- Outer edge beam of a raised walkway; the guard stands on it, and the ladder is welded to its side.
- Measured from its front end: it is welded between two end beams, 100 mm high and 2,850 mm apart, with its top level with theirs. Legs stand under the end beams and at 2,300 mm.
- Deck plates, with their top 10 mm below the beam's, are welded along its inner side.
- The ladder stands on the floor; one of its stringers, 40 mm wide, is welded to the beam's outer side at 2,300 mm.
- Guard posts of 22 mm stand on its top at 720 and 1,470 mm, the guard rail's 32 mm foot at 2,220 mm and a handrail's 32 mm foot at 2,300 mm, all on its centreline.
- The handrail's foot can twist the top face sideways with 700 N m when someone falls against it.
- People and tools: 2 kN at mid-span.
- Dry hall; 40 a year.

People on the deck are the easy load. Over the 2,300 mm to the leg, 2 kN gives 1.15 kN m. A box tube 60 mm wide and 100 mm high with 6 mm walls has a modulus of about 43,000 mm³, so that is only 27 MPa.

The handrail decides the wall. Its foot is a 32 mm tube in the middle of a 60 mm face, and it tries to tear that face open. I estimate that a 4 mm wall would give way at about 490 N m and a 6 mm wall at about 1,100 N m. The foot brings 700, so 6 mm it is, with the joint still to be tested.

The height matches the end beams, so the whole end face can be welded. S235 tube is sawn square to 2,850 mm, needs no holes, and is painted after welding.

CAD program (FreeCAD, mm):

```python
"""Deck long beam."""

import FreeCAD as App
import Part
from FreeCAD import Vector

LEG = 60
DECK_X = (9290, 12200)
DECK_H = 100


def rounded_bar(w, h, r, length):
    bar = Part.makeBox(length, w, h, Vector(0, -w / 2, -h / 2))
    corners = [e for e in bar.Edges if abs(e.Length - length) < 1e-6]
    return bar.makeFillet(r, corners)


def box_tube(w, h, wall, length):
    """A length of stock along X. Its w lies along Y, its h along Z."""
    r = 1.5 * wall
    outer = rounded_bar(w, h, r, length)
    inner = rounded_bar(w - 2 * wall, h - 2 * wall, r - wall, length)
    return outer.cut(inner)


DECK_SPAN = DECK_X[1] - DECK_X[0] - LEG

result = box_tube(LEG, DECK_H, 6, DECK_SPAN)
Part.show(result)
```
